Three status lights (power, in use, error) must show through the left front corner of a laboratory instrument without visible windows. x is measured back from the housing seam, y left from the middle seen from the front, z up from the bench, all in mm.

- The panel fills the space from a moving drawer front's edge at y = 116 to the housing side at 170, between edges at z = 130.5 and 177.5. Its face follows a bow of radius 550, foremost at x = -72 in the middle.
- Its rear rim lines up with the door's, at x = -17.5.
- Behind is a bezel 3 thick, front face x = -16, with an opening at least 13 wide about y = 146, from z = 137.5 to 175.
- The light board's front face is at x = -13, with lights at y = 146, z = 144, 154 and 164. Board and bezel have 4.5 holes at y = 133 and 159, z = 154.
- Each light must read as its own spot.
- The surface is wiped with water and 70% ethanol.
- Quantity: 1,200 a year.

The lights sit almost 40 mm behind the face, far enough for three of them to blur into one glow. Each therefore gets its own square cell, 8.8 mm wide at the board, leading forward to the face. The cells start at x = -14, inside the bezel's opening and 1 mm from the board.

The panel is moulded in translucent PC V0, so the face needs no separate windows. Its wall is 3 mm, but only 1.2 mm at the end of each cell. The thin places pass more light and show as three spots, while the outside stays smooth for wiping.

The webs between cells are 1.2 mm at the board, which is what a 10 mm pitch leaves. They thicken forward with the 0.6° draft. But they are of the same translucent PC as the face and, at the board, as thin as its lit places. Bare, they would pass light into the next cell, and a status that is off could glow. Each cell therefore has a lining of opaque white film 0.2 mm thick, rolled into a tube, pushed in from behind and let spring open against the walls. The board then keeps it in.

A cell measures 32.6 mm round the inside at the board, so the film is 36 mm wide and overlaps by at least 3 mm. From the board to the bowed face it is 39.1 mm on the side toward the instrument's middle, but 36.9 mm on the housing side. The film is therefore 38.5 mm long, with its front edge cut back to 36.5 mm over the middle 8 mm of its width and sloping out again over the next 8 mm on each side. The overlap goes toward the instrument's middle. So fitted, the lining also spans the 1 mm between cell and board, with about 0.5 mm of play. Turned the wrong way, it stands out too far for the board to seat. Three linings a panel make 3,600 a year, fitted by hand.

Two cored bosses stand on the bezel at x = -16 and hold the rim 1.5 mm clear of it, in line with the door. Their screws come from behind through board and bezel, so one pair fixes both pieces.

The part in FreeCAD (millimetres):

```python
"""Indicator panel."""

import FreeCAD as App
import Part
from FreeCAD import Vector
from math import cos, radians, sin, tan

WIDTH = 340
NOSE, BOW_R, EDGE_R = 72, 550, 2.5
BROW_Z, CHIN_Z = 455, 100
WALL, DRAFT, FINE_DRAFT = 3, 1, 0.6
BEZEL_X, DOOR_X, GAP = -16, -17.5, 1
BAND_Z, BAND_H, DRAWER_W = 154, 45, 232
KEY_Y = 146
KEY_POSTS = 13
LIGHT_PITCH = 10
LIGHT_SKIN = 1.2
BOARD_T = 1.6
LIGHT_BAND = (DOOR_X, DRAWER_W / 2 + GAP + 30, 60)
FRONT = Vector(-1, 0, 0)
UP = Vector(0, 0, 1)

AT_LIGHTS = Vector(BEZEL_X + WALL + BOARD_T, KEY_Y, BAND_Z)
LIGHT_SCREWS = [AT_LIGHTS + Vector(0, y, 0) for y in (-KEY_POSTS, KEY_POSTS)]


def outline(at, w, l, r=0):
    """A rectangle facing the front, w along y and l along z, with corners of radius r."""
    a, b = w / 2 - r, l / 2 - r
    corners = [(a, b), (-a, b), (-a, -b), (a, -b)]
    if not r:
        points = [at + Vector(0, y, z) for y, z in corners]
        return Part.makePolygon(points + points[:1])
    arcs = []
    for i, (y, z) in enumerate(corners):
        angles = [radians(90 * i + t) for t in (0, 45, 90)]
        arcs.append([at + Vector(0, y + r * cos(t), z + r * sin(t)) for t in angles])
    edges = []
    for i, arc in enumerate(arcs):
        edges.append(Part.Arc(*arc).toShape())
        edges.append(Part.makeLine(arc[2], arcs[(i + 1) % 4][0]))
    return Part.Wire(edges)


def pad(at, w, l, z0, z1, r=0, draft=0):
    """A rectangle at z0, extruded to z1; draft narrows it on the way."""
    s = (z1 - z0) * tan(radians(draft))
    start = outline(at + FRONT * z0, w, l, r)
    end = outline(at + FRONT * z1, w - 2 * s, l - 2 * s, r - s if r else 0)
    return Part.makeLoft([start, end], True, True)


def peg(at, d, z0, z1, draft):
    """A circle at z0, extruded to z1; draft narrows it on the way."""
    h = z1 - z0
    return Part.makeCone(d / 2, d / 2 - h * tan(radians(draft)), h, at + FRONT * z0, FRONT)


def skin(inset):
    """The bowed front between chin and brow, on the +y side, or the same so far inside."""
    depth = NOSE + 1
    side = WIDTH / 2 - inset
    points = [
        Vector(0, 0, CHIN_Z),
        Vector(0, side, CHIN_Z),
        Vector(-depth, side - depth * tan(radians(DRAFT)), CHIN_Z),
        Vector(-depth, 0, CHIN_Z),
    ]
    height = BROW_Z - CHIN_Z
    body = Part.Face(Part.makePolygon(points + points[:1])).extrude(UP * height)
    bow = Part.makeCylinder(BOW_R - inset, height, Vector(BOW_R - NOSE, 0, CHIN_Z), UP)
    body = body.common(bow)
    if not inset:
        front = [e for e in body.Edges
                 if e.BoundBox.ZLength > 1 and e.CenterOfMass.x < -1 and e.CenterOfMass.y > 1]
        body = body.makeFillet(EDGE_R, front)
    return body


def bosses(screws, under, lead=0.8):
    """Bosses for 4.2 screws, cored down to the wall; they start so far under the heads, in front of what the screws clamp."""
    inside = skin(WALL - 1)
    posts = []
    for at in screws:
        post = peg(at, 8, under, NOSE, -FINE_DRAFT)
        post = post.cut(peg(at, 3.5, under + lead, NOSE, FINE_DRAFT))
        post = post.cut(Part.makeCylinder(4.4 / 2, under + lead, at, FRONT))
        posts.append(post.common(inside))
    return posts


def band_body(inset, x, y, w):
    zone = pad(Vector(x, y, BAND_Z), w - 2 * inset, BAND_H - 2 * inset, 0, NOSE + 1, draft=FINE_DRAFT)
    return skin(inset).common(zone)


panel = band_body(0, *LIGHT_BAND).cut(band_body(WALL, *LIGHT_BAND))
posts = bosses(LIGHT_SCREWS, WALL + BOARD_T)

# a cell leads each light to its own thin place in the face; it is lined with opaque white film at assembly
cell = pad(AT_LIGHTS, LIGHT_PITCH + LIGHT_SKIN, 3 * LIGHT_PITCH + LIGHT_SKIN, BOARD_T + GAP, NOSE, draft=-FINE_DRAFT)
cell = cell.common(skin(WALL - 1))
panel = panel.multiFuse(posts + [cell]).removeSplitter()

light_room = skin(LIGHT_SKIN)
for i in (-1, 0, 1):
    at = AT_LIGHTS + UP * (i * LIGHT_PITCH)
    light = pad(at, LIGHT_PITCH - LIGHT_SKIN, LIGHT_PITCH - LIGHT_SKIN, BOARD_T + GAP, NOSE, 1.5, FINE_DRAFT)
    panel = panel.cut(light.common(light_room))

result = panel.removeSplitter()
Part.show(result)
```
